Plain guide for the rod of an electric cylinder, where it leaves the housing.

- Rod: polished stainless steel, 28.00 mm, sliding 200 mm at up to 208 mm/s.
- Datum: the sleeve's rear end, facing into the cylinder.
- Housing seat: 32.00 mm bore, 15 mm deep from the datum, with a groove of 33.1 mm from 1.8 to 4.3 mm. The sleeve is pushed in from the rear.
- Side load: up to 520 N with the rod right out.
- About 0.1 mm of play on the rod's diameter is wanted once the sleeve is in place.
- It must stay put as the rod drags on it both ways, and be replaceable.
- A wiper ahead of it keeps most dust out; grease is scarce.
- 600 are needed a year.

Acetal slides on polished steel with little grease and won't score the rod. Over 14 mm of full bore the side load gives 520 / (28 x 14) = 1.3 MPa. That is low for the material, but at 208 mm/s the wear has to be tested.

The sleeve is turned from rod. Its outside is 32.06 mm, 0.06 larger than the seat, so it grips. Pressing it in closes the bore by about as much. I therefore turn the bore to 28.16 mm, to leave 28.10 in place.

Grip alone could creep away, so a bead of 32.8 mm snaps into the housing's groove. Its front side slopes, to ride in easily; its rear side is square, to resist being dragged back out. Lead-ins of 0.5 mm at both ends of the bore keep the rod from catching an edge.

The part in CadQuery (millimetres):

```python
"""Rod sleeve."""

import cadquery as cq

LEAD_IN = 0.5  # chamfer at the bore's ends and the outside's front edge; also the width of the bead's crest
SLEEVE_D = 32.06
SLEEVE_BORE = 28.16
SLEEVE_L = 15
BEAD_D, BEAD_Z, BEAD_L = 32.8, 2, 2  # the sleeve snaps into a groove by this bead


def half_section(points):
    """The profile to revolve, from (diameter, z) corners."""
    return cq.Workplane("XZ").polyline([(d / 2, z) for d, z in points]).close()


def sleeve_profile():
    return [
        (SLEEVE_D, 0),
        (SLEEVE_D, BEAD_Z),
        (BEAD_D, BEAD_Z),
        (BEAD_D, BEAD_Z + LEAD_IN),
        (SLEEVE_D, BEAD_Z + BEAD_L),
        (SLEEVE_D, SLEEVE_L - LEAD_IN),
        (SLEEVE_D - 1, SLEEVE_L),
    ]


points = [
    (SLEEVE_BORE, LEAD_IN),
    (SLEEVE_BORE + 1, 0),
    *sleeve_profile(),
    (SLEEVE_BORE + 1, SLEEVE_L),
    (SLEEVE_BORE, SLEEVE_L - LEAD_IN),
]

result = half_section(points).revolve(360, (0, 0, 0), (0, 1, 0))
```
